The lower jaw of an animatronic head swings about a fixed 12 mm pin. Please design the piece that carries the jaw's 5 mm steel blade on that pin. We build 12 heads a year.

The pin is held by two plates whose inner faces are 40 apart. Between them your piece turns on two bronze bushes, one from each end: 12 bore, 18 outside, 12 long in all, with a flange of 24 × 3 that runs against the plate. Allow 1 mm of end play in total. The blade stands in the middle between the plates, square to the pin, and its hole can be cut to suit.

The drive's rod pulls on the blade with about 320 N at its rating, 32 to one side of the middle. The jaw swings through 22°, up to thirty times a minute, outdoors under a soft hide.

Forty between the plates, less two flanges of 3 and 1 of play, gives a length of 33. That also sets the bushes as far apart as the space allows, 27 between their middles, which matters because the rod pulls off-centre: 320 × 32 = 10 N m tips the jaw. The more loaded bush then carries about 160 + 380 = 540 N, or 540 / (12 × 12) = 3.8 MPa.

The piece is a plain sleeve, turned from S235, which welds readily to the blade. Its bore is turned 0.3 under size and reamed to 18 right through only once the blade is welded on, because the weld pulls the sleeve out of round; so both seats are in line from one pass. A lead-in of 0.5 at each end starts the bushes straight. The outside is 28, which leaves a 5 mm wall under the weld. The bore is masked when the jaw is painted.

CAD program (CadQuery, mm):

```python
"""Jaw hub."""

import cadquery as cq

TUBE_40 = dict(w=40, h=40, wall=2)
BUSHES = {
    8: dict(outer=12, long=8, flange=16, thick=2),
    12: dict(outer=18, long=12, flange=24, thick=3),
}  # each bore is sized last, to H7, by the mandrel that presses the bush in
END_PLAY = 1
JAW_HUB = 28
JAW_HUB_LONG = TUBE_40["w"] - 2 * BUSHES[12]["thick"] - END_PLAY

bore = BUSHES[12]["outer"]
outer = JAW_HUB
long = JAW_HUB_LONG

result = (
    cq.Workplane("XY")
    .circle(outer / 2)
    .circle(bore / 2)
    .extrude(long)
    .edges(cq.selectors.RadiusNthSelector(0))
    .chamfer(0.5)
)
```
